Behind the top of a cabinet's sliding glass window is a gap through which room air or contamination could pass. A strip must narrow it without touching the glass in normal use.

All distances are from the rear face of the glass, going back:
- the glass can shift 0.5 mm either way, and a toughened pane may be bowed by a millimetre or two
- the underside of a stainless header begins at 19 mm; the strip is fixed beneath it
- suction slots in the header begin at 38.5 mm and must stay open
- the side walls are 1,232 mm apart

With a flat pane, the gap left should be 2 mm or less. The strip meets ethanol, UV light and decontamination gas. 400 are made each year.

The strip leaves 1.5 mm to the glass. With a flat pane's 0.5 mm of shift, the gap stays between 1 and 2 mm. A pane bowed away from the strip opens it further. One bowed toward it can touch, so the strip is rubber, which gives way and does not scratch. EPDM also stands ethanol and UV better than most rubbers.

It is 34.5 mm wide. About 17 mm is bonded under the header, and it ends 2.5 mm before the suction slots. The other 17.5 mm reaches forward without support. At 2 mm thick, with a modulus near 5 MPa, that lip sags by less than 0.1 mm under its own weight, so it needs no stiffener.

The length is 1,230 mm, 1 mm short of each wall, so it drops in without buckling.

A plain rectangle laser cut from sheet needs no mould or die.

The model, in build123d:

```python
"""Sash wiper. Narrows the gap behind the pane without rubbing on it.

y goes back from a plane 8 mm behind the rear face of the glass; z = 0 is the header's underside.
"""

from build123d import *

INSIDE = 1232
CHANNEL_N = 45
WIPER_GAP = 1.5
WIPER_T = 2
GLASS = 6
PANE_N = -14


def around(middle, size):
    return middle - size / 2, middle + size / 2


def block(x, y, z, mode=Mode.ADD):
    """A block between two limits on each axis."""
    with Locations((min(x), min(y), min(z))):
        Box(*(max(span) - min(span) for span in (x, y, z)), align=Align.MIN, mode=mode)


with BuildPart() as wiper:
    block(around(0, INSIDE - 2), (PANE_N + GLASS + WIPER_GAP, CHANNEL_N - 17), (-WIPER_T, 0))

result = wiper.part
```
